Each low-voltage terminal of an outdoor transformer is a copper stem with a 5/8-11 thread, on which a heavy connection pad is screwed. Your part locks that pad so that stiff cables can't turn it.

Taking the tank wall's face as zero, the bushing's resin nose ends at 51 mm and the pad's round barrel, 38 mm across, begins at 63 mm. On the neutral stem, a copper earth strap 2 mm thick, with a 16.5 mm hole, is clamped between your part and the barrel, and the barrel moves out by 2 mm. In a fault to earth the strap's current enters through this clamped joint.

The stem carries 312.5 A at 60 Hz all day. A fitter works with an ordinary spanner from the front. Three go on every transformer, which makes 3,000 a year.

A nut tightened back against the pad's barrel loads the thread both ways and holds the pad at its angle. It is turned from brass bar and tapped through.

Brass suits the place. A ring of ordinary steel round 312.5 A of alternating current would heat up, and it would rust beside copper outdoors. C360 also cuts cleanly, which counts in a part that is mostly thread.

The height is 10 mm. That gives 10/2.31 = 4.3 turns of thread and leaves 2 mm to the resin nose, so tightening never presses on the bushing.

At 34 mm across flats, the nut's face is about 32.6 mm across inside its chamfers. It thus bears on most of the 38 mm barrel, and on the neutral it clamps the strap over a broad ring round the 16.5 mm hole. Both ends are chamfered alike, so it can go on either way round.

The part in OpenSCAD (millimetres):

```openscad
// Jam nut. z = 0 is its end toward the bushing, 53 mm out from the tank wall's face; z runs outward.

$fn = 96;

LV_STEM_D = 15.875;
JAM_NUT_FLATS = 34;
JAM_NUT_H = 10;
CROWN = 0.96;  // the share of a hexagon's width that its chamfers leave flat
eps = 0.01;

// A hexagon with its corners turned off at both ends.
module hexagon(flats, z0, z1) {
    corner = flats / sqrt(3) + 0.1;
    drop = (corner - CROWN * flats / 2) * tan(30);
    intersection() {
        translate([0, 0, z0])
            cylinder(r = flats / sqrt(3), h = z1 - z0, $fn = 6);
        // (radius, z) corners of a round piece
        rotate_extrude()
            polygon([
                [0, z0],
                [CROWN * flats / 2, z0],
                [corner, z0 + drop],
                [corner, z1 - drop],
                [CROWN * flats / 2, z1],
                [0, z1]
            ]);
    }
}

difference() {
    hexagon(JAM_NUT_FLATS, 0, JAM_NUT_H);
    translate([0, 0, -eps])
        cylinder(d = LV_STEM_D, h = JAM_NUT_H + 2 * eps);
}
```
